- Joins the last reducer of a robot arm to the cast wrist body, and shrouds it.
- Distances run along the tool axis from the wrist's bending axis.
- Wrist body: face at 54, with a 44 bore 6 deep and an O-ring at its mouth. M4 threads at (±29, ±18); a 3 mm pin at (31, 0), standing out 3.5.
- Reducer: 80 across, mounting face at 65, pilot 46 × 4. Twelve screws M3 on a 74 circle, from 15° in steps of 30°. An O-ring in its face spans 52 to 57.4. It enters from the front with a 35 mm gear on its shaft.
- The tool flange, 80 across, turns from 87 to 100.
- When the wrist bends, this part passes between cheeks 87 apart.
- Peak torque 42 N m; bending 15.2 N m. 200 a year.

The outside is squeezed between an 80 mm reducer and cheeks 87 mm apart. I make it 84 mm, which leaves 1.5 mm each side, with an 80.6 mm bore. The wall is then 1.7 mm, enough because it only shields the reducer and the flange's edge.

An 11 mm floor carries the load. It has a spigot for the wrist body, a 46.04 mm seat for the reducer, and a 37 mm hole that the gear passes. It is all concentric, so I turn it from 6061 bar.

Four countersunk M4 screws hold it to the wrist. They sit flush, since the reducer stands on them, and outside its O-ring. At 42 N m each takes 42 / 0.034 / 4, about 310 N.

The reducer's threads go right through and are cut from the back, because the 31 mm wall stands too close for a tap's chuck. A zero mark is engraved outside before painting.

CAD program (CadQuery, mm):

```python
"""Nose."""

import cadquery as cq

SLIP = 0.04
DEEP_PILOT = 6
CLEAR = 4.5
TICK = (10, 1, 0.4)
SUNK_HEAD = 2.24  # ISO 10642, in diameters
REDUCER_PILOT, CASE_PCD, CASE_SCREW = 46, 74, 3
DOWEL_PROUD = 3.5
J6_SEAT = 65
NOSE, NOSE_BACK, NOSE_END, NOSE_BORE, NOSE_PILOT, NOSE_PIN = 42, 54, 96, 80.6, 44, 31
GEAR_ROOM = 37

NOSE_SPIGOT = NOSE_BACK - DEEP_PILOT + 0.5
EDGE = 0.4

# The turned profile (radius, z), with a lead-in at its outer corners
spigot = (NOSE_PILOT - SLIP) / 2
room = GEAR_ROOM / 2
pilot = (REDUCER_PILOT + SLIP) / 2
bore = NOSE_BORE / 2
NOSE_PROFILE = [
    (spigot - EDGE, NOSE_SPIGOT),
    (spigot, NOSE_SPIGOT + EDGE),
    (spigot, NOSE_BACK),
    (NOSE - EDGE, NOSE_BACK),
    (NOSE, NOSE_BACK + EDGE),
    (NOSE, NOSE_END - EDGE),
    (NOSE - EDGE, NOSE_END),
    (bore + EDGE, NOSE_END),
    (bore, NOSE_END - EDGE),
    (bore, J6_SEAT),
    (pilot + EDGE, J6_SEAT),
    (pilot, J6_SEAT - EDGE),
    (pilot, J6_SEAT - 4.5),
    (room + EDGE, J6_SEAT - 4.5),
    (room, J6_SEAT - 4.5 - EDGE),
    (room, NOSE_SPIGOT + EDGE),
    (room + EDGE, NOSE_SPIGOT),
]
nose = cq.Workplane("XZ").polyline(NOSE_PROFILE).close().revolve(360, (0, 0, 0), (0, 1, 0))

# Countersunk M4 screws
nose = (
    nose.copyWorkplane(cq.Workplane("XY", origin=(0, 0, J6_SEAT)))
    .rarray(2 * 29, 2 * 18, 2, 2)
    .cskHole(CLEAR, SUNK_HEAD * 4, 90)
)

# Case threads: through, and cut from the back, where no wall stands
threads = (
    cq.Workplane("XY", origin=(0, 0, NOSE_BACK))
    .polarArray(CASE_PCD / 2, 15, 360, 12)
    .circle(CASE_SCREW / 2)
    .extrude(J6_SEAT - NOSE_BACK + 1)
)

# Reamed dowel hole, with its countersink and drill point
pin_depth = DOWEL_PROUD + 1.5
pin_hole = (
    cq.Workplane("XZ", origin=(NOSE_PIN, 0, NOSE_BACK))
    .polyline([(0, 0), (1.9, 0), (1.5, 0.4), (1.5, pin_depth), (0, pin_depth + 0.6 * 1.5)])
    .close()
    .revolve(360, (0, 0, 0), (0, 1, 0))
)

# An engraved line, running out at the front
tick = (
    cq.Workplane("XZ", origin=(0, -NOSE + TICK[2], NOSE_END - TICK[0] / 2))
    .slot2D(TICK[0] + TICK[1], TICK[1], 90)
    .extrude(TICK[2] + 1)
)

result = nose.cut(threads).cut(pin_hole).cut(tick)
```
